- Base of a welding fixture that is exchanged as a unit on a steel table.
- Datum: the station's middle, with y toward the robot.
- Table: M12 threads at x ±150, y ±118 mm; 12 mm pins at x ±150, y 0, standing 18 mm out of the top.
- On it stand a steel block, 150 x 130 mm, centred at y 60, with M8 threads at y 12 and 108; and three posts, 60 x 40 mm, centred at (±125, 60) and (0, -45), each with two M8 threads 30 mm apart along its long side. The outer posts' long sides run in y.
- A welding return lead with an M8 lug reaches the underside at (0, -35) through a window in the table. It carries up to 350 A.
- Room on the table: 450 x 400 mm.
- Spatter and grinding dust. 300 a year.

The plate has to lie flat, place everything on it and conduct. I cut it by laser from 20 mm S235, 350 x 280 mm, about 15 kg. The holes are drilled, and the two for the table's pins are reamed, to 12.2 mm at x -150 and 10.2 mm at x 150. That leaves ±0.1 mm, so the plate drops on without jamming.

With two equal pins, it would also drop on and bolt down when turned by 180 degrees, and the robot would then drive the torch into block or posts. So I ask the table's designer for a 10 mm pin at x 150 of every station, standing out 18 mm like the other. A turned plate then stays up on the 12 mm pin. On a table that still has two 12 mm pins, the plate doesn't go down at all.

The thickness covers the pins' 18 mm and gives the lug's screw 17 mm of thread. Four 13.5 mm holes take the table's bolts.

Block and posts are held from below by eight M8 countersunk screws. Their heads must not stand proud, or the plate would rock on the table. Only these screws place the block, so each fixture is taught once as a whole.

The finish is 8 µm of zinc. Paint would insulate the lug and the block, and bare steel would rust under them.

The part in FreeCAD (millimetres):

```python
"""Fixture plate."""

import FreeCAD as App
import Part
from FreeCAD import Vector

CLEAR = {3: 3.4, 4: 4.5, 5: 5.5, 6: 6.6, 8: 9, 10: 11, 12: 13.5, 16: 17.5}  # ISO 273 medium
DOWEL_SLIP, SMALL_DOWEL_SLIP = 12.2, 10.2  # at x -150 and 150; they differ, so that a turned plate stays up on the larger pin
FIXTURE, FIXTURE_BOLTS, FIXTURE_DOWELS = (350, 280, 20), (300, 236), (300, 0)
WORK_Y = 60
NEST_SCREWS = (0, 96)
WORK_FLANGE = (140, 100, 8)
RISER_GAP = 55
RISER_SCREWS = (30, 0)
RETURN_Y = -35
HERE = App.Placement()


def move(x, y, z=0):
    return App.Placement(Vector(x, y, z), App.Rotation())


def turn(angle):
    return App.Placement(Vector(0, 0, 0), App.Rotation(Vector(0, 0, 1), angle))


def grid(place, pitch):
    """The corners of a rectangle; two places if one side is 0."""
    return [place.multVec(Vector(x, y, 0)) for x in sorted({-pitch[0] / 2, pitch[0] / 2}) for y in sorted({-pitch[1] / 2, pitch[1] / 2})]


def plate(size, z0, z1, radius):
    box = Part.makeBox(size[0], size[1], z1 - z0, Vector(-size[0] / 2, -size[1] / 2, z0))
    upright = [e for e in box.Edges if e.BoundBox.ZLength > (z1 - z0) / 2]
    return box.makeFillet(radius, upright)


def drill(places, d, depth):
    """Holes that go up from the places."""
    return [Part.makeCylinder(d / 2, depth, at) for at in places]


def countersink(places, d, depth):
    """Screw holes that go up from the places, with their heads at the bottom."""
    head = 1.12 * d - CLEAR[d] / 2
    tools = []
    for at in places:
        cone = Part.makeCone(1.12 * d, CLEAR[d] / 2, head, at)
        shank = Part.makeCylinder(CLEAR[d] / 2, depth - head, at + Vector(0, 0, head))
        tools.append(cone.fuse(shank))
    return tools


NEST_SEAT = move(0, WORK_Y, FIXTURE[2])
RISERS = [NEST_SEAT * turn(a) * move(0, -WORK_FLANGE[side] / 2 - RISER_GAP) for a, side in ((-90, 0), (0, 1), (90, 0))]
FIXTURE_LUG = Vector(0, RETURN_Y, 0)
FIXTURE_SCREWS = [at - Vector(0, 0, FIXTURE[2]) for at in grid(NEST_SEAT, NEST_SCREWS) + [at for riser in RISERS for at in grid(riser, RISER_SCREWS)]]

thick = FIXTURE[2]
base = plate(FIXTURE, 0, thick, 10)
holes = drill(grid(HERE, FIXTURE_BOLTS), CLEAR[12], thick)
for at, d in zip(grid(HERE, FIXTURE_DOWELS), (DOWEL_SLIP, SMALL_DOWEL_SLIP)):
    holes += drill([at], d, thick)
holes += countersink(FIXTURE_SCREWS, 8, thick)
holes += drill([FIXTURE_LUG], 8, thick)

result = base.cut(holes)
Part.show(result)
```
